- Role: bottom plate of the head of a lift leg. A ball screw hangs from it, between two columns that carry it.
- Datum: the screw's axis and the plate's underside.
- Columns: 170 mm outside, upright, at ±370 mm. Each is held by two M10 screws from above, 75 mm either side of its axis along the row.
- Screw: a 40 mm journal in a plain bush 50 mm outside and 25 mm long; above it a thrust bearing 68 mm outside and 19 mm high.
- Welded on top: a tube 200 x 10 mm over each column, and two webs 10 mm thick, 85 mm either side of the row. With a cap above, they share the bending.
- Pull on the screw: 95 kN at most.
- Columns and screw must stay parallel over a 1,250 mm stroke.
- Yearly need: 6.

Alignment decides how this plate is made. Welding the tubes and webs on would pull finished bores out of place, so only the outline is milled first, from S235 plate. After welding and stress relief, the column seats, bush bore and bearing seat are bored.

The plate is 40 mm thick. The bearing is sunk 10 mm, and the 30 mm left holds the whole 25 mm bush. The bearing's washer rests on the ring between 50 and 68 mm: 95,000 N / 1,670 mm² = 57 MPa, which S235 bears.

Each column enters a recess 5 mm deep and 170.1 mm wide. The recess locates it, so the two M10 screws only hold it. The plate is 200 mm wide with round ends, and so follows the tubes above.

The model, in OpenSCAD:

```openscad
// Lift head plate.

$fn = 192;

COLUMN_D = 170;
COLUMN_Y = 370;
COLUMN_RECESS = 5;
COLUMN_CIRCLE = 150;
HEAD_W = 200;
HEAD_PLATE_T = 40;
SCREW_BUSH = [40, 50, 25];  // ISO 2795
THRUST_BEARING = [40, 68, 19];  // thrust ball bearing 51208
THRUST_SUNK = 10;
CLEAR_10 = 11;
SIDES = [-1, 1];
eps = 0.01;

COLUMNS = [for (side = SIDES) [0, side * COLUMN_Y]];
COLUMN_SCREWS = [for (c = COLUMNS, side = SIDES) c + [0, side * COLUMN_CIRCLE / 2]];

module bores(d, z0, z1, points = [[0, 0]]) {
    for (p = points)
        translate([p[0], p[1], z0])
            cylinder(d = d, h = z1 - z0);
}

t = HEAD_PLATE_T;

difference() {
    linear_extrude(t)
        hull()
            for (c = COLUMNS)
                translate(c)
                    circle(d = HEAD_W);

    bores(COLUMN_D + 0.1, -eps, COLUMN_RECESS, COLUMNS);
    bores(CLEAR_10, -eps, t + eps, COLUMN_SCREWS);
    bores(SCREW_BUSH[1], -eps, t + eps);
    bores(THRUST_BEARING[1] + 1, t - THRUST_SUNK, t + eps);
}
```
